In a glue-free model bucket, two horns carry the load but could slide off the top panel the way they came on. This back panel must lock them as well as close the bucket. Datum: the panel's middle, x toward the top panel, y across.

1. Two cheeks, 3 mm thick, stand with their inner faces 49 mm apart. Each has a slot 6.6 × 3.1 mm at x = 0 and goes on after this panel. Two screws then hold it, one to the top panel and one to the lip.
2. The next panels meet this one at 40°. The inner faces would meet 9.8 mm on each side of the middle, and each neighbour stops 0.3 mm short of that corner.
3. Each horn has a tab 4 mm along x and 3 mm thick, square to this panel, at x = 4, y = ±13.75. The horns' sliding direction is 50° away from that of the tabs.
4. It holds rice; 20,000 a year, from plywood that runs from 2.8 to 3.2 mm by batch.

The lock comes from two directions. The panel drops over the horn tabs along their length, and a horn can't then slide away at 50° to it. The cheeks close on the panel's own tabs, so it can't lift off again, and it needs no screw or glue of its own.

The panel is laser-cut 3 mm plywood, 19.05 mm by 49 mm. That stops it 0.3 mm short of each corner, as its neighbours do, so sheet and cutting errors don't wedge them apart. The gap between two panels is then 2 × 0.3 × cos 20° = 0.56 mm at the inner face, too small for rice.

Its end tabs are 6.5 mm wide and 3 mm long, level with the cheeks' outer faces, with 0.4 mm rounded tips. The two horn slots are 4.1 × 3.1 mm, 0.1 mm over the tabs each way, and about 3.5 mm of wood is left between them and the upper edge. A tab of 3.2 mm sheet won't enter a 3.1 mm slot, so PLY is set to each batch as measured, and the slots follow it.

The model, in CadQuery:

```python
"""Bucket upper back. It goes over the horns' tabs, across the way that they came on, and so locks them; the bucket's sides then hold it."""

from math import radians, tan
import cadquery as cq

PLY = 3  # set to each batch as measured, 2.8 to 3.2
SLOT_PLAY = 0.1  # both ways round a tab that a screw or a second plate holds
SLOT_W = PLY + SLOT_PLAY
LEAD_IN = 0.4  # on the corners of each tab
SIDE_PLAY = 0.5
CRADLE_IN = 5.25  # from the middle to the innermost plates of the arm that carries the bucket
LINK_IN = CRADLE_IN + PLY + SIDE_PLAY  # to the arm's next plates, which stand just inside the horns
FORK_IN = LINK_IN + PLY + SIDE_PLAY  # to the horns' inner faces
BUCKET_IN = 24.5
FACET_R, FACET_STEP, FACET_GAP = 28.5, 40, 0.3
FACET_HALF = (FACET_R - PLY / 2) * tan(radians(FACET_STEP / 2)) - FACET_GAP
BACK_TAB = 6.5
HORN_TAB, HORN_TAB_X = 4, 4  # the width of each horn's tab, and its place along x on this panel


def make_bucket_back():
    tabs = (
        cq.Workplane("XY")
        .rect(BACK_TAB, 2 * (BUCKET_IN + PLY))
        .extrude(PLY)
        .edges("|Z")
        .fillet(LEAD_IN)
    )
    return cq.Workplane("XY").rect(2 * FACET_HALF, 2 * BUCKET_IN).extrude(PLY).union(tabs)


horn_slots = (
    cq.Workplane("XY")
    .center(HORN_TAB_X, 0)
    .rarray(1, 2 * FORK_IN + PLY, 1, 2)
    .rect(HORN_TAB + SLOT_PLAY, SLOT_W)
    .extrude(PLY)
)

result = make_bucket_back().cut(horn_slots)
```
